- Rear half of a lamp and camera head on a pipe robot's nose. It looks back along the robot.
- Datum: middle of the bracket's top, under the seam to the front cap; x forward in the view, y sideways, z up.
- Bracket: flat top, screw holes for M5 at x −46 and 17 through 10 mm, wire hole of 9 mm at x −31.
- Front cap: x 0 to 33, underside at z 13, y ±50; two M3 screws at y ±18, z 18. It holds the front 18 mm of each unit.
- Camera: 25 × 40 mm, 1 W, at z 30. Two lamps: 20 × 40 mm, 3 W, at y ±34, z 30.
- Room: within 125 mm of the swivel axis, which runs 60 below the bracket's top.
- Under water and knocked by pipe joints.
- 20 of these a year.

Three round units have to be held, wired, cooled and kept dry, so I mill the body from solid 6061-T6, which also takes the 7 W away.

It is 100 mm wide and 49 mm high, with a crowned top and a rounded back. Three bores, 0.4 mm over the units and 22 mm deep, hold their rear parts. Smaller holes lead on to a cross slot over the bracket's wire hole. The slot is open below, so the leads can be joined there and potted.

A low lip runs 30 mm forward under the cap. It gives the front M5 screw something to hold, so the two screws stand 63 mm apart. Two M3 threads in the seam face hold the cap.

Four shallow grooves in each side add cooling surface. They are 2 mm deep and leave about 4 mm beside the lamps. A shallow round relief is cut low in each side.

The part in FreeCAD (millimetres):

```python
"""Camera housing.

The origin is on the swivel axis: the brief's datum lies at (-520, 0, 60), with the axes the same way. CHEEK_TOP is the height of the bracket's top.
"""

import math
import FreeCAD as App
import Part
from FreeCAD import Vector

PITCH = {3: 0.5, 5: 0.8}
CAMERA_D = 25
CAMERA_L = 40
LAMP_D = 20
CHEEK_TOP = 60
CAM_REAR, CAM_SEAM, CAM_FACE, CAM_Y, CAM_TOP, CAP_FOOT = -585, -520, -487, 50, 109, 73
CAM_RELIEF_SPOT, CAM_RELIEF_D, CAM_RELIEF_DEPTH = (-529, 36), 60, 2
LENS_Z = 90
LAMP_Y = 34
CAM_WIRE_X = -551
CAP_DEPTH = 18
X, Y, Z = Vector(1, 0, 0), Vector(0, 1, 0), Vector(0, 0, 1)
BOTH = (-1, 1)


def block(xs, ys, zs):
    return Part.makeBox(xs[1] - xs[0], ys[1] - ys[0], zs[1] - zs[0], Vector(xs[0], ys[0], zs[0]))


def bore(places, out, d, depth):
    """Cylinders sunk from places; out points out of the work."""
    return [Part.makeCylinder(d / 2, depth, place, out * -1) for place in places]


def tap(places, out, d, depth):
    """A thread, and its core hole three pitches deeper."""
    return bore(places, out, d, depth) + bore(places, out, d - PITCH[d], depth + 3 * PITCH[d])


def thread(seats, out, d, length, grip):
    """Tapped holes for screws. A seat is the face under a head; grip is what they pass before their thread."""
    return tap([seat - out * grip for seat in seats], out, d, length - grip + 2 * PITCH[d])


# section: straight sides, an arched top and rounded shoulders
rise = 10
top_r = (CAM_Y**2 + rise**2) / (2 * rise)
top_z = CAM_TOP - top_r
shoulder_r = 9
shoulder_y = CAM_Y - shoulder_r
angle = math.acos(shoulder_y / (top_r - shoulder_r))
shoulder_z = top_z + (top_r - shoulder_r) * math.sin(angle)


def section_point(y, z):
    return Vector(CAM_REAR, y, z)


def shoulder(side, a):
    return section_point(side * (shoulder_y + shoulder_r * math.cos(a)), shoulder_z + shoulder_r * math.sin(a))


foot_left, foot_right = [section_point(side * CAM_Y, CHEEK_TOP) for side in BOTH]
section = Part.Wire([
    Part.LineSegment(foot_left, foot_right).toShape(),
    Part.LineSegment(foot_right, shoulder(1, 0)).toShape(),
    Part.Arc(shoulder(1, 0), shoulder(1, angle / 2), shoulder(1, angle)).toShape(),
    Part.Arc(shoulder(1, angle), section_point(0, CAM_TOP), shoulder(-1, angle)).toShape(),
    Part.Arc(shoulder(-1, angle), shoulder(-1, angle / 2), shoulder(-1, 0)).toShape(),
    Part.LineSegment(shoulder(-1, 0), foot_left).toShape(),
])
housing = Part.Face(section).extrude(X * (CAM_SEAM - CAM_REAR))
housing = housing.fuse(block((CAM_SEAM, CAM_FACE - 3), (-CAM_Y, CAM_Y), (CHEEK_TOP, CAP_FOOT - 0.2))).removeSplitter()

# round back, and cooling grooves down both sides
outline = block((CAM_REAR, CAM_FACE + 30), (-CAM_Y - 0.5, CAM_Y + 0.5), (CHEEK_TOP, CAM_TOP + 1))
back_edges = [e for e in outline.Edges if e.BoundBox.XMax < CAM_REAR + 1 and e.BoundBox.ZLength > 1]
housing = housing.common(outline.makeFillet(16, back_edges))
grooves = []
for i in range(4):
    x = -552 + 8 * (i - 1.5)
    for side in BOTH:
        y = side * (CAM_Y + 0.5)
        grooves.append(block((x - 2.25, x + 2.25), (y - 2.5, y + 2.5), (CHEEK_TOP, CAM_TOP + 1)))
housing = housing.cut(grooves)

# a shallow arch at the foot of each side
for side in BOTH:
    spot = Vector(CAM_RELIEF_SPOT[0], side * CAM_Y, CAM_RELIEF_SPOT[1])
    housing = housing.cut(bore([spot], Y * side, CAM_RELIEF_D, CAM_RELIEF_DEPTH))

lens = [Vector(CAM_SEAM, 0, LENS_Z)]
lamps = [Vector(CAM_SEAM, side * LAMP_Y, LENS_Z) for side in BOTH]
housing = housing.cut(bore(lens, X, CAMERA_D + 0.4, CAMERA_L - CAP_DEPTH))
housing = housing.cut(bore(lamps, X, LAMP_D + 0.4, CAMERA_L - CAP_DEPTH))
housing = housing.cut(bore(lens + lamps, X, 12.5, CAM_SEAM - CAM_WIRE_X))

# wire room, potted
wire_r = 13 / 2
a = Vector(CAM_WIRE_X - wire_r, -LAMP_Y, CHEEK_TOP)
b = Vector(CAM_WIRE_X + wire_r, -LAMP_Y, CHEEK_TOP)
c = Vector(CAM_WIRE_X + wire_r, LAMP_Y, CHEEK_TOP)
d = Vector(CAM_WIRE_X - wire_r, LAMP_Y, CHEEK_TOP)
slot = Part.Wire([
    Part.Arc(a, Vector(CAM_WIRE_X, -LAMP_Y - wire_r, CHEEK_TOP), b).toShape(),
    Part.LineSegment(b, c).toShape(),
    Part.Arc(c, Vector(CAM_WIRE_X, LAMP_Y + wire_r, CHEEK_TOP), d).toShape(),
    Part.LineSegment(d, a).toShape(),
])
housing = housing.cut(Part.Face(slot).extrude(Z * (LENS_Z + 7 - CHEEK_TOP)))

camera_seats = [Vector(x, 0, CHEEK_TOP - 10) for x in (-566, -503)]
cap_seats = [Vector(CAM_SEAM + 27, side * 18, CAP_FOOT + 5) for side in BOTH]
housing = housing.cut(thread(camera_seats, Z * -1, 5, 16, 10))
housing = housing.cut(thread(cap_seats, X, 3, 35, 27))

result = housing.removeSplitter()
Part.show(result)
```
